Design the intermediate shaft of a robot's two-stage drive gearbox. It carries a 60-tooth wheel, which two motors drive from opposite sides, and next to it a steel pinion that drives the output.

The shaft runs in two flanged ball bearings, 10 mm bore and 6 mm wide, pressed into plates that are 56 mm apart. Their flanges stand 1.5 mm proud inside, so 53 mm is free between them. From the first flange, the wheel with its hub takes 0.5 to 19.5 mm and the pinion with its hub 20.5 to 45.5 mm. Both gears will be bored to suit your shaft. The pinion's root diameter is 25.6 mm.

At motor stall 17 N m passes from wheel to pinion, and the pinion's teeth push sideways with 1.26 kN near mid-span. The drive reverses often. Yearly need: two.

A hexagonal shaft drives both gears without keys, and 12 mm hex leaves nearly 6 mm of metal between its corners and the pinion's root. So the shaft is sawn from hex bar and only its ends are turned.

At stall the torsion is 17,000 / (0.19 x 12³) = 52 MPa. The pinion's push bends the shaft with about 18.5 N m, which is about 100 MPa. I choose C45 steel because every reversal knocks the flats against steel bores, which would bruise aluminium.

The hexagon is 52.7 mm long, so its shoulders leave 0.3 mm between the bearing flanges for the plates' tolerances. Each end is a journal 9.99 mm across and 6 mm long, which slides in the inner ring, with a 0.5 mm lead-in.

A press there would defeat the 0.3 mm: the bearings are pressed into their plates already, and 0.01 mm of interference would grip each journal with up to about 1 kN, so closing the plates would load the balls endways. In return, the inner rings can creep round on the journals under load, so look there for wear whenever the gearbox is open.

The part in CadQuery (millimetres):

```python
"""Cluster shaft."""

import cadquery as cq

PLATE = 6
HEX = 12
SMALL_W = 6
JOURNAL = 10
BEARING_FLANGE = 1.5
END_FLOAT = 0.3  # room for the tolerances of a stack; it spares the bearings only if the journals slide in them
LEAD_IN = 0.5
INNER_X = 264
MOTOR_PLATE_X = 202
GEARBOX_GAP = INNER_X - MOTOR_PLATE_X - PLATE

SLIDING_END = (JOURNAL - 0.01, SMALL_W)  # slides in the inner ring, so that closing the plates doesn't load the balls endways

length = GEARBOX_GAP - 2 * BEARING_FLANGE - END_FLOAT
d, journal_length = SLIDING_END

journals = (
    cq.Workplane("XY", origin=(0, 0, -journal_length))
    .circle(d / 2)
    .extrude(length + 2 * journal_length)
    .faces("<Z or >Z")
    .edges()
    .chamfer(LEAD_IN)
)

# A hexagonal prism with corners on the x axis and flats facing y.
bar = (
    cq.Workplane("XY")
    .polygon(6, HEX, circumscribed=True)
    .extrude(length)
    .rotate((0, 0, 0), (0, 0, 1), 30)
)

result = bar.union(journals)
```
